This plate carries the electronics in a sealed control box. It must go in through a hatch of 440 × 136 mm and bolt flat on four M6 bosses, 20 mm in diameter and 12 mm high, which is all the room behind it. From the middle they lie at u = ±205, v = ±52 mm.

It holds:
- a 190 × 104 mm circuit board in the middle, on six M3 standoffs pressed into 4.2 mm holes, at u = 0 and ±90, v = ±47
- a contactor at u = −183, a safety relay at 128 and a DC converter at 183, each up to 46 mm wide, with two M4 screws at v = ±36

The three units weigh 0.7 kg together; the coils alone give off 9 W. Everything is fitted from the front, and no one can hold a nut behind. The machine shakes. 200 a year.

All the units mount on one plane, so a flat plate is enough. Aluminium 6061-T6 is light and spreads the coils' and converter's heat in a box without air flow. At 3 mm it is thick enough for pressed-in fasteners.

The plate is 430 × 126 mm, which passes the hatch with 5 mm to spare on each side. Its corners have a 5 mm radius.

Four 6.6 mm holes match the bosses, with 10 mm from their centres to the short edges. Six 4.2 mm holes take the board's standoffs. Six 5.4 mm holes take self-clinching M4 nuts, two for each unit, so all screws go in from the front.

The outline is laser cut. The holes for nuts and standoffs are drilled, because a press-in fastener needs a round, straight hole to grip. The alloy resists condensation without a coating.

The part in CadQuery (millimetres):

```python
"""Chassis plate. Carries the board and the three units that stay in the box."""

import cadquery as cq

CLEAR = {3: 3.4, 4: 4.5, 5: 5.5, 6: 6.6, 8: 9, 10: 11, 12: 13.5, 16: 16.5}  # clearance holes
CLINCH_NUTS = {4: (5.4, 7.9, 2), 6: (8.7, 11, 4)}  # hole, body and height
STANDOFF_HOLES = {3: 4.2, 5: 7.1}
CHASSIS = (430, 126)
CHASSIS_T = 3
CHASSIS_BOLTS = [(u, v) for u in (-205, 205) for v in (-52, 52)]
BOARD_U = 0
BOARD_HOLES = [(u, v) for u in (-90, 0, 90) for v in (-47, 47)]
CHASSIS_UNITS = {"Contactor": [(-183, 0)], "Stop relay": [(128, 0)], "Converter": [(183, 0)]}
UNIT_SCREWS = {"Motor controller": 58, "Braking resistor": 102, "Contactor": 36, "Stop relay": 36, "Converter": 36, "Engine relays": 36}  # from the middle to each ear's hole


def unit_screws(name):
    return [(u, v + way * UNIT_SCREWS[name]) for u, v in CHASSIS_UNITS[name] for way in (-1, 1)]


result = (
    cq.Workplane("XY")
    .box(*CHASSIS, CHASSIS_T, centered=(True, True, False))
    .edges("|Z")
    .fillet(5)
    .faces(">Z")
    .workplane(origin=(0, 0, CHASSIS_T))
    .pushPoints(CHASSIS_BOLTS)
    .hole(CLEAR[6])
    .pushPoints([(BOARD_U + u, v) for u, v in BOARD_HOLES])
    .hole(STANDOFF_HOLES[3])
    .pushPoints([at for name in CHASSIS_UNITS for at in unit_screws(name)])
    .hole(CLINCH_NUTS[4][0])
)
```
